This piece closes an 11 mm deep, grease-packed gear case and carries the far ends of its shafts. Positions are (across, up) in mm from the feed shaft.
- Three output gears run in 15 × 24 × 5 ball bearings at (0, 0) and (±37.5, 35). They need 0.2 mm of end float.
- Two pinions run in bushes at (-20, -69) and (20, -64), with up to 165 N on each. A bush is 14 mm outside and 6 long with its 1 mm flange, and 5.5 mm of a 12 mm journal runs in it.
- Five fixed 6 mm idler pins stand 3 mm out of the case at (-41.3, -8.3), (-39.5, -44.3), (14.4, -33), (-6.7, 65.8) and (29.3, 65.4).
- M3 threads wait at (-40, 73), (53, 51), (32, -1), (-61, 13), (-46, -73) and (37, -83).

Without its ears, the case's outline is 127 × 181 mm. Behind the joint there is 15 mm of room at the outputs and 8 mm at the edges. Water may drip on it. 200 a year.

Ten shaft positions have to agree with those in the case, so I mill the cover from aluminium 6061-T6, with all seats cut from one side in one clamping. 200 a year wouldn't repay a die.

A plain 3 mm web follows the case's outline and stays within the room at the edges. Only where a bearing needs depth does a boss rise to 8 mm: 30 mm across for the outputs, 22 mm for the pinions.

The ball bearings sit in 24.01 mm seats, 5.2 mm deep, which gives the 0.2 mm of float. Behind each, a 20 mm recess keeps the turning inner ring off the floor. The bosses stay closed at the back, so grease stays in and drips stay out.

The pinion bushes get 14 mm bores, 6 mm deep. On 5.5 mm of the 12 mm journal, 165 N is 2.5 MPa. Idler pins pass 6.04 mm holes and end flush with the web, so they are held at both ends. Six 3.4 mm holes take the screws.

The model, in build123d:

```python
"""Gear cover, seen from outside: X runs across and Y up, with the feed shaft at (0, 141). Z = 0 is the joint, and the bosses rise toward +Z."""

import math
from build123d import *

tub_z = 44
skin = 2
plate_t = 3
drive_space = 56
bottom_z = tub_z + 2 * skin
floor_z = bottom_z + plate_t
under_z = floor_z + drive_space
middle_z = under_z + plate_t
feed_z = 141
agitator_y = 37.5
agitator_z = 176
cover_web = 3
cover_boss = 8
case_module = 1.5
slow_teeth, fast_teeth, feed_teeth, idler_teeth, pinion_teeth = 34, 18, 24, 24, 18
stir_motor, feed_motor, stir_idler_angle, bridge_angle, case_top = (-20, 72), (20, 77), 265, 45, 232
case_ears = (-76, 66)
case_notch = (-68, 48)
ear_h = 9
cover_screws = ((-40, 214), (53, 192), (32, 140), (-61, 154), (-46, 68), (37, 58))
bearing, bearing_seat, bearing_float = (15, 24, 5), 24.01, 0.2  # 6802, sliding in an H7 seat
pinion_bush = (12, 14, 6)
LOW = (Align.CENTER, Align.CENTER, Align.MIN)
CLEAR = {2.5: 2.9, 3: 3.4, 4: 4.5, 5: 5.5, 6: 6.6}


def polar(r, angle, about=(0, 0)):
    return about[0] + r * math.cos(math.radians(angle)), about[1] + r * math.sin(math.radians(angle))


def heading(a, b):
    return math.degrees(math.atan2(b[1] - a[1], b[0] - a[0]))


def between(a, to_a, b, to_b, side):
    """The centre of an idler that lies to_a from a and to_b from b."""
    span = math.dist(a, b)
    return polar(to_a, heading(a, b) + side * math.degrees(math.acos((to_a ** 2 + span ** 2 - to_b ** 2) / (2 * to_a * span))), a)


slow_at, fast_at, feed_at = (-agitator_y, agitator_z), (agitator_y, agitator_z), (0, feed_z)
idler_span, pinion_span = case_module * idler_teeth, case_module * (idler_teeth + pinion_teeth) / 2
upper_idler = polar(case_module * (slow_teeth + idler_teeth) / 2, stir_idler_angle, slow_at)
lower_idler = between(upper_idler, idler_span, stir_motor, pinion_span, -1)
feed_idler = between(feed_at, case_module * (feed_teeth + idler_teeth) / 2, feed_motor, pinion_span, 1)
first_bridge = polar(case_module * (slow_teeth + idler_teeth) / 2, bridge_angle, slow_at)  # two idlers lead from one upper output gear to the other
second_bridge = between(first_bridge, idler_span, fast_at, case_module * (fast_teeth + idler_teeth) / 2, 1)
case_outputs, case_idlers, case_motors = (slow_at, fast_at, feed_at), (upper_idler, lower_idler, feed_idler, first_bridge, second_bridge), (stir_motor, feed_motor)


def rounded_face(points):
    """A face from corners (x, y, radius)."""
    with BuildSketch() as face:
        with BuildLine():
            FilletPolyline(*[p[:2] for p in points], radius=[p[2] for p in points], close=True)
        make_face()
    return face.sketch


def case_face(ears):
    """Outline of the gear case in X and Y, with its two ears or without."""
    left, right, top = case_notch[0] + 4, case_notch[1] - 4, middle_z + ear_h
    ear = lambda y, root, upper: [(root, middle_z, 3.5), (y, middle_z, 1), (y, top, 1), (upper, top, 3.5)]
    right_side = ear(case_ears[1] + 6, right, right) if ears else []
    left_side = ear(case_ears[0] - 6, left, left - 4)[::-1] if ears else [(left - 4, top + 6, 8), (left, top, 8)]
    return rounded_face([(-43, floor_z, 3), (right, floor_z, 3), *right_side, (right, 146, 8), (59, 160, 10), (59, case_top, 30), (left - 4, case_top, 44), *left_side, (left, 85, 10)])


pinion_boss = 22

with BuildPart() as cover:
    extrude(case_face(False), cover_web, dir=(0, 0, 1))
    with Locations(*case_outputs):
        Cylinder(15, cover_boss, align=LOW)
        Cylinder(bearing_seat / 2, bearing[2] + bearing_float, align=LOW, mode=Mode.SUBTRACT)
        Cylinder(10, bearing[2] + 1, align=LOW, mode=Mode.SUBTRACT)
    with Locations(*case_motors):
        Cylinder(pinion_boss / 2, cover_boss, align=LOW)
        Cylinder(pinion_bush[1] / 2, pinion_bush[2], align=LOW, mode=Mode.SUBTRACT)
    with Locations(*case_idlers):
        Hole(3.02)
    with Locations(*cover_screws):
        Hole(CLEAR[3] / 2)

result = cover.part
```
